Design the push button for a child's pocket remote; it works one small switch. Heights are measured from the top of the switch's plunger, which is 3.5 mm across, travels 0.25 mm and needs 2.6 N.

The case above has a round hole, 15.0 mm in diameter. The case's inner face is at 1.25 mm and its crown at 2.45 mm. Round the hole a shallow panel lies at 2.25 mm. The switch's body is 0.8 mm below datum, and nothing else stands higher within 8.5 mm of the centre.

The button must not fall out, must not hold the switch down when the case is screwed shut, and must not fire when the remote lies face down on a table. It goes in from inside the case. 200,000 a year, same look and feel as a glossy plastic case.

ABS, moulded, matches the case in colour and gloss and needs no finishing.

The cap is 14.5 mm across, 0.25 mm clear all round in its hole. Its top is at 2.35 mm: 0.1 mm proud of the panel, so a thumb finds it, but 0.1 mm under the crown, so a table top meets the case before the switch is pressed. The top edge is rounded 0.4 mm.

A flange 16.1 mm across keeps the button in. Its shoulder rests 0.3 mm below the case's inner face, so closing the case cannot press the switch.

Underneath the cap is hollow, with 1.2 mm walls. A tubular stem in the centre, 3 mm across with a 1.6 mm bore, reaches exactly to the plunger, and the switch itself provides the return spring. The flange's underside is 0.05 mm above datum, so at full travel it is still 0.6 mm above the switch body. A fillet of 0.5 mm joins the wall to the top, and one of 0.2 mm the stem.

A solid stem would leave a sink mark in the middle of the glossy face: even one of 2 mm is too thick on a 1.2 mm top, where 60% of the top, 0.7 mm, is the limit. So the stem's bore runs up to the underside of the top, which leaves a 0.7 mm wall, and the fillet at its root is kept small. At 3 mm across, it still lands on the 3.5 mm plunger.

The model, in FreeCAD:

```python
"""Fob button. Z = 0 is the seam of the case; the top of the switch's plunger, from which the brief measures, is at Z = 4.05."""

import FreeCAD as App
import Part
from FreeCAD import Vector

BLEND = 0.25
LED_LEG = 0.5
FOB_WALL = 1.2
FOB_TOP = [(0, 0), (1.6, 0.3), (3.2, 1.3), (4.7, 3.1), (5.8, 5.4), (6.5, 7.8)]  # height over the seam, inset
BUTTON_D = 14.5
BUTTON_SUNK = 0.1
BUTTON_R = 0.4
BUTTON_FLANGE, BUTTON_FLANGE_T, BUTTON_STEM_D, BUTTON_LIFT = 0.8, 0.9, 3, 0.3  # free to lift, so that the shells never press the switch
BUTTON_STEM_BORE, BUTTON_STEM_BLEND = 1.6, 0.2  # a thin-walled tube, so that the glossy face does not sink over it
TACT_H = 4.3


def rings(part, z, *diameters):
    """The full circles of these diameters at the height z."""
    return [e for e in part.Edges if isinstance(e.Curve, Part.Circle) and len(e.Vertexes) == 1 and abs(e.Curve.Center.z - z) < 0.01 and any(abs(2 * e.Curve.Radius - d) < 0.01 for d in diameters)]


def hang(radius, height, z):
    """A cylinder that hangs down from the height z."""
    return Part.makeCylinder(radius, height, Vector(0, 0, z - height))


FOB_BOARD_TOP = -LED_LEG / 2
FOB_CEILING = FOB_TOP[-1][0] - FOB_WALL
BUTTON_SHOULDER = FOB_CEILING - BUTTON_LIFT

top = FOB_TOP[-1][0] - BUTTON_SUNK
button = Part.makeCylinder(BUTTON_D / 2, top - BUTTON_SHOULDER, Vector(0, 0, BUTTON_SHOULDER))
button = button.makeFillet(BUTTON_R, rings(button, top, BUTTON_D))
button = button.fuse(hang(BUTTON_D / 2 + BUTTON_FLANGE, BUTTON_FLANGE_T, BUTTON_SHOULDER)).removeSplitter()

button = button.cut(hang(BUTTON_D / 2 - FOB_WALL, top, top - FOB_WALL))
button = button.fuse(hang(BUTTON_STEM_D / 2, top - FOB_WALL - FOB_BOARD_TOP - TACT_H, top - FOB_WALL)).removeSplitter()
button = button.cut(hang(BUTTON_STEM_BORE / 2, top, top - FOB_WALL))

button = button.makeFillet(2 * BLEND, rings(button, top - FOB_WALL, BUTTON_D - 2 * FOB_WALL))
button = button.makeFillet(BUTTON_STEM_BLEND, rings(button, top - FOB_WALL, BUTTON_STEM_D))

result = button
Part.show(result)
```
